Behind the lower edge of a cart's thin front plate, on each side of a central opening, something has to stiffen that edge. It starts 1407 mm from the centre line, where a corner angle ties it to the side of the cart, and must stop short of the opening's edge at 530 mm. The plate's lower edge is 80 mm above the floor, and nothing may hang below it. On one side a scanner hangs from 60 mm behind the plate. A rubber bumper on the plate, centred 117 mm from the outer end, meets walls at up to 0.2 m/s with 60 t behind it; two bumpers share the knock over 40 mm of squeeze. Annual need: 60.

Square tube of 50 × 50 × 4 mm in S235, sawn 867 mm long, ends 10 mm short of the opening and leaves 10 mm to the scanner. A closed section also resists twisting when the bumper pushes above its centre.

The knock holds 60,000 × 0.2² / 2 = 1200 J. Over 40 mm and two bumpers that is 15 kN each on average. Held at its outer end, the sill sees 15 kN × 117 mm = 1.8 kN m on a modulus of 9.8 cm³, or about 180 MPa. The peak of a full-speed knock will be higher than the average, so the plate and the corner angle have to share it, and this is to be tested. The tube needs no holes or machining.

The part in OpenSCAD (millimetres):

```openscad
// Front sill: Z runs along the tube from its outer end, 1407 from the cart's centre line, toward the opening.

$fn = 96;

WIDTH = 2900;
SHEET = 3;
OPENING_FOOT_W = 1060;
POST = [40, 40, 4];
RAIL = [50, 50, 4];
POST_X = WIDTH / 2 - SHEET - POST[1] / 2;
TOE_X = POST_X - POST[1] / 2;
FRONT_SILL_L = TOE_X - OPENING_FOOT_W / 2 - 10;

module rounded_rectangle(w, h, r) {
    offset(r = r)
        square([w - 2 * r, h - 2 * r], center = true);
}

module tube(size, length) {
    w = size[0];
    h = size[1];
    wall = size[2];

    linear_extrude(height = length)
        difference() {
            rounded_rectangle(w, h, 1.5 * wall);
            rounded_rectangle(w - 2 * wall, h - 2 * wall, 0.5 * wall);
        }
}

tube(RAIL, FRONT_SILL_L);
```
